This part carries an encoder's glass code disc on the end of a servo motor's shaft, at up to 4500 r/min and 85 °C. From a shoulder on the shaft, a stub of 8.015 ± 0.003 mm runs 9 mm out, with an M3 thread 7.5 mm deep in its end; the disc (30 mm across, 0.8 mm thick, 10 mm bore) must lie with its near face 11.6 mm from the shoulder and needs 0.1 mm of sideways play all round, because it is centred by its track before it is glued. A holder with an 18.7 mm opening, which a tower narrows on one side to 8.4 mm from the axis, passes over the part later, a circuit board with an 8 mm hole starts 14.6 mm from the shoulder, and 60,000 are needed a year.

The disc is only as steady as this fit, so the hub is shrunk on. A bore of 8.000 ± 0.005 mm is 0.007 to 0.023 mm tight. Aluminium grows more than steel: 65 K × 8 mm × 11.6 millionths is 0.006 mm, so even the loosest pair still grips at 85 °C.

The hub is turned from 6061-T6 bar. Its body is 12 mm across and rests on the shaft's shoulder, which sets the disc's height. The bore is 9.5 mm deep, so the stub doesn't touch bottom first. A 3.4 mm hole through the end lets an M3 screw secure the hub; the head stands in the board's opening.

The flange is 16 mm across and 1.2 mm thick. It gives the glass a seat 3 mm wide and still passes the holder's opening. The spigot in front is 9.8 mm, which leaves the disc its 0.1 mm all round.

CAD program (OpenSCAD, mm):

```openscad
// Disc hub, drawn in the motor's frame: z = 0 is the motor's mounting face, the shaft's shoulder lies at z = -63.6, and the stub runs from it toward -z.

$fn = 96;

LEAD_IN = 0.3;
M3_CLEAR = 3.4;
STUB_D = 8;
STUB_ROOT = -63.6;
STUB_END = -72.6;
DISC_BORE = 10;
DISC_Z = -75.2;
DISC_SHIFT = 0.1;  // room to centre the disc by its track on the running shaft: to 0.003, which is 0.8 minute of arc
HUB_D = 12;
HUB_FLANGE_D = 16;
HUB_FLANGE_T = 1.2;
HUB_END = -76.4;

HUB_BORE_END = STUB_END - 0.5;

bore = STUB_D / 2;
body = HUB_D / 2;
flange = HUB_FLANGE_D / 2;
spigot = DISC_BORE / 2 - DISC_SHIFT;
c = LEAD_IN;

// A half section of (radius, z) points, revolved about z.
module hub() {
    rotate_extrude()
        polygon([
            [bore + 0.5, STUB_ROOT],
            [body - c, STUB_ROOT],
            [body, STUB_ROOT - c],
            [body, DISC_Z + HUB_FLANGE_T],
            [flange, DISC_Z + HUB_FLANGE_T],
            [flange, DISC_Z],
            [spigot, DISC_Z],
            [spigot, HUB_END + c],
            [spigot - c, HUB_END],
            [M3_CLEAR / 2, HUB_END],
            [M3_CLEAR / 2, HUB_BORE_END],
            [bore, HUB_BORE_END],
            [bore, STUB_ROOT - 0.5]
        ]);
}

hub();
```
